- Holds a smoke hose along a robot's forearm. Each robot has two, so 200 a year.
- Datum: axis of the forearm tube, 76 mm across and painted; it must not be drilled any further. Eight countersunk M3 screws already stand in a ring round it, under the middle of each saddle and its strap, with their heads 0.3 mm below the skin.
- The hose's sheath is 19 mm across; its centre runs 56 mm from the tube's axis. It leaves at up to 19° off the tube's direction and up to 22° sideways, and must not kink at the edge.
- A separate strap closes the far side of the tube. Its two screws, 2.9 mm thread-forming, stand 46 mm either side of the axis and reach 8 mm past the tube's middle plane.
- A flat keeper, 36 x 20 mm, closes over the hose 65.5 mm from the axis, with two such screws 27 mm apart that enter 7.5 mm.
- Load: the hose's weight and drag, at most 4 N. Indoors, wiped clean.

Two curved seats at right angles to the screws, and only 200 a year: I print it in PA12 powder and paint it. The nylon also takes thread-forming screws directly, in 2.3 mm holes.

The saddle is half a band, 4 mm thick and 20 mm wide, with a lug at each end. It stops 0.5 mm short of the tube's middle plane, so the screws can pull it tight and friction holds it.

A 35 mm wide block carries the hose in an open 19 mm groove. The groove's floor is 8.5 mm above the tube. The keeper's screw holes leave 2.8 mm of wall beside it.

Both ends of the groove flare with a 7 mm radius. Only the middle 6 mm grips, and the hose can lean toward its loop without meeting a sharp edge.

The part in OpenSCAD (millimetres):

```openscad
// Forearm saddle.

$fn = 96;

PILOT_HOLE = 2.3;  // for 2.9 thread-forming screws
HOSE_D = 19;
CLAMP_W = 20;
CLAMP_T = 4;
KEEPER_L = 36;
KEEPER_HOLES = [-13.5, 13.5];
WAIST_R = 7;
TUBE_D = 76;
HOSE = TUBE_D / 2 + 18;  // middle of the hose above the tube's axis
KEEPER_Y = HOSE + HOSE_D / 2;
LUG_X = TUBE_D / 2 + 8;
eps = 0.01;

module band() {
    circle(d = TUBE_D + 2 * CLAMP_T, $fn = 192);
}

// Rounds the inner corners only.
module fillet_inner(r) {
    offset(r = -r) offset(delta = r) children();
}

// Half a band round the tube, with a lug at each end.
module clamp_half() {
    intersection() {
        difference() {
            union() {
                fillet_inner(4) {
                    band();
                    offset(r = 2) square([TUBE_D + 25 - 4, 18 - 4], center = true);
                }
                fillet_inner(14) {
                    band();
                    translate([-(KEEPER_L - 1) / 2, 0]) square([KEEPER_L - 1, KEEPER_Y]);
                }
            }
            circle(d = TUBE_D, $fn = 192);
        }
        translate([-TUBE_D, 0.5]) square(2 * TUBE_D);
    }
}

// Half the hose channel's width across the clamp, flared at both faces.
module waist() {
    w = HOSE_D / 2 + WAIST_R;
    difference() {
        translate([0, -CLAMP_W / 2 - eps]) square([w, CLAMP_W + 2 * eps]);
        hull()
            for (s = [-1, 1])
                translate([w, s * (CLAMP_W / 2 - WAIST_R)]) circle(WAIST_R, $fn = 64);
    }
}

module hose_channel() {
    translate([0, HOSE, 0]) {
        rotate_extrude() waist();
        rotate([-90, 0, 0])
            linear_extrude(HOSE_D / 2 + eps) {
                waist();
                mirror([1, 0]) waist();
            }
    }
}

difference() {
    linear_extrude(CLAMP_W, center = true) clamp_half();
    hose_channel();
    for (s = [-1, 1])
        translate([s * LUG_X, -5, 0]) rotate([-90, 0, 0]) cylinder(d = PILOT_HOLE, h = 15);
    for (x = KEEPER_HOLES)
        translate([x, KEEPER_Y + 2, 0]) rotate([90, 0, 0]) cylinder(d = PILOT_HOLE, h = 11);
}
```
